Design the fixed abutment for a belt's tension screw, on top of a painted steel beam of 150 x 100 x 6 tube. The belt lies along the middle of the beam and ends in a sliding anchor. An M6 x 35 cap screw with a 10 mm head pulls that anchor toward your part. The anchor's thread is 18 mm deep, with its axis 6 mm above the beam's top.

Take the anchor's end face, in its middle position, as the datum. It moves 5 mm either way, and the beam runs on for 67 mm beyond it. Rail pads leave 83 mm of free width, and a carriage passes 35 mm above the beam.

The belt is set to 950 N. If the anchor's own clamping screws slip, the drive can add 900 N. One per machine, 400 machines a year.

The job is one hole held firmly 6 mm above a steel tube, so a piece of S235 flat bar, sawn, drilled and welded down, is enough.

It is 12 mm thick along the screw, 30 mm wide and 14 mm high. Its near face stands 10 mm from the anchor's middle position, so 5 mm is left when the belt is fully tightened. The 35 mm screw then has 13 mm of thread engaged in the middle position, and still 8 mm at the slack end.

The 6.6 mm hole sits on the thread's axis. The screw's 10 mm head clears the beam's top by 1 mm and bears fully on the lug.

At 1,850 N the root sees 1,850 × 6 = 11,100 N mm. With a section modulus of 30 × 12² / 6 = 720 mm³ that is 15 MPa in the lug. The weld has less to work with. It can't run along the near face, where the hole begins 2.7 mm above the beam and the anchor comes within 5 mm, nor under the screw's head. So it goes along both 12 mm ends with a 3 mm throat, and 8 mm round each corner on the head's side. The ends alone have 2 × 3 × 12² / 6 = 144 mm³ and 72 mm², which gives 77 MPa in bending and 26 MPa in shear, together about 81 MPa; a fillet weld in S235 bears about 200 MPa. The top stays 21 mm below the passing carriage.

CAD program (CadQuery, mm):

```python
"""Tension lug.

z = 0 is the beam's top. x = 0 is the face under the screw's head, and x runs toward the anchor,
whose end face lies at x = 22 in its middle position. LUG_X is the lug's place along the beam; only its length counts here.
"""

import cadquery as cq

CLEAR = {3: 3.4, 4: 4.5, 5: 5.5, 6: 6.6, 8: 9, 10: 11, 12: 13.5}
ANCHOR_H = 12
LUG_X, LUG_W, LUG_H = (20, 32), 30, 14

result = (
    cq.Workplane("XY")
    .box(LUG_X[1] - LUG_X[0], LUG_W, LUG_H, centered=(False, True, False))
    .faces("<X")
    .workplane(origin=(0, 0, ANCHOR_H / 2))
    .hole(CLEAR[6])
)
```
